- Joins the upper-arm tube of a robot arm to the shoulder joint's socket. Datum: the socket's mouth; heights run toward the tube.
- Socket: 96 H6 bore, 10.5 mm deep, 108 mm outside at the neck. Sixteen radial M4 screws, the first at 11.25°, lie at -5.25 mm and pull 4 kN each. A slot at 0° takes a 3 mm key pin at -3 mm.
- Tube: 90 mm outside, starts at +35 mm, bored 83 mm for 26 mm. Ten radial M3 screws, the first at 18°, and a 3 mm pin at 0° lie at +39 mm.
- A cable clip with a 4 mm stem sits at 0°, +54 mm. Leads with plugs pass inside: keep 60 mm clear.
- Load: 278 Nm in an emergency stop, as bending or as twist.
- Indoors, dust and splashes, in view. 300 a year.

The part is round apart from its holes, so it needs no casting: it is turned from thick 6061 tube, tapped, and painted on the outside between the spigots. These stay bare: a coat of paint is thicker than the lower one's play, and the arm's earth passes through its seat.

The lower spigot is 95.99 h6, so the screws keep most of their force for gripping after they have closed the socket. It ends 0.5 mm short of the socket's floor. With a 70 mm bore its wall is 13 mm, enough thread for the M4 screws.

The upper spigot is 82.9 mm, which leaves 0.1 mm on the diameter for adhesive over 25 mm. Twisted by 278 Nm, the bond sees 6.7 kN on about 6,500 mm², or 1 MPa. Its wall of 6.45 mm takes the M3 threads and a pin hole 4 mm deep.

Between the spigots the outside stays at 108 mm for 14 mm, then two tangent arcs bring it down to 90 mm over 21 mm. There is no step to collect dirt.

The part in CadQuery (millimetres):

```python
"""Upper arm root. Its z runs toward the tube, from an origin 3 mm above the socket's mouth."""

import cadquery as cq

ARM_OFFSET = 138  # from J1 to the upper arm's centre line
SPIGOT_PLAY = 0.01  # H6 and h6, between the links; each is gauged
BOND = 0.1
LEAD = 0.5  # lead-in chamfer

# Shoulder
gap, spigot, lap = 3, 96, 10.5
rim_m, rim_count = 4, 16
cross, neck = 66, 108
branch = ARM_OFFSET - cross - gap

PIN, PIN_LENGTH, PIN_PROUD, PIN_DROP = 3, 6, 2, 3  # the dowel that clocks each spigot

# Upper tube
tube_d, bore, way, screws, start = 90, 83, 70, 10, 104
TUBE_LAP = 25
TUBE_BAND = 8
TUBE_M = 3
ROOT_COLLAR = 14
CLIP_HOLE = 4
CLIP_STATION = 19


def spread(count, start=0):
    return [start + 360 * k / count for k in range(count)]


def drill(body, rim, angles, z, d, depth):
    """Cuts radial holes, their depth measured inward from the rim diameter."""
    air = 0.1
    hole = cq.Workplane("YZ", origin=(rim / 2 + air, 0, z)).circle(d / 2).extrude(-depth - air)
    for a in angles:
        body = body.cut(hole.rotate((0, 0, 0), (0, 0, 1), a))
    return body


top = start - branch - gap  # where the tube starts
low, high = LEAD - gap - lap, top + TUBE_LAP
inner, plug, bonded = way / 2, (spigot - SPIGOT_PLAY) / 2, (bore - BOND) / 2
wide, narrow = (neck / 2, ROOT_COLLAR - gap), (tube_d / 2, top)
middle = ((wide[0] + narrow[0]) / 2, (wide[1] + narrow[1]) / 2)

fitting = (
    cq.Workplane("XZ")
    .moveTo(inner, low + LEAD)
    .lineTo(inner + LEAD, low)
    .lineTo(plug - LEAD, low)
    .lineTo(plug, low + LEAD)
    .lineTo(plug, -gap)
    .lineTo(neck / 2, -gap)
    .lineTo(*wide)
    .tangentArcPoint(middle, relative=False)
    .tangentArcPoint(narrow, relative=False)
    .lineTo(bonded, top)
    .lineTo(bonded, high - LEAD)
    .lineTo(bonded - LEAD, high)
    .lineTo(inner + LEAD, high)
    .lineTo(inner, high - LEAD)
    .close()
    .revolve(360, (0, 0, 0), (0, 1, 0))
)

# rim screw threads
fitting = drill(fitting, spigot, spread(rim_count, 180 / rim_count), -gap - lap / 2, rim_m, (spigot - way) / 2 + 0.5)
# key pin hole
fitting = drill(fitting, spigot, [0], -gap - PIN_DROP, PIN, PIN_LENGTH - PIN_PROUD)
# tube screw threads
fitting = drill(fitting, bore, spread(screws, 180 / screws), top + TUBE_BAND / 2, TUBE_M, (bore - way) / 2 + 0.5)
# tube pin hole
fitting = drill(fitting, bore, [0], top + TUBE_BAND / 2, PIN, PIN_LENGTH - PIN_PROUD)
# clip hole
fitting = drill(fitting, bore, [0], top + CLIP_STATION, CLIP_HOLE, (bore - way) / 2 + 0.5)

result = fitting
```
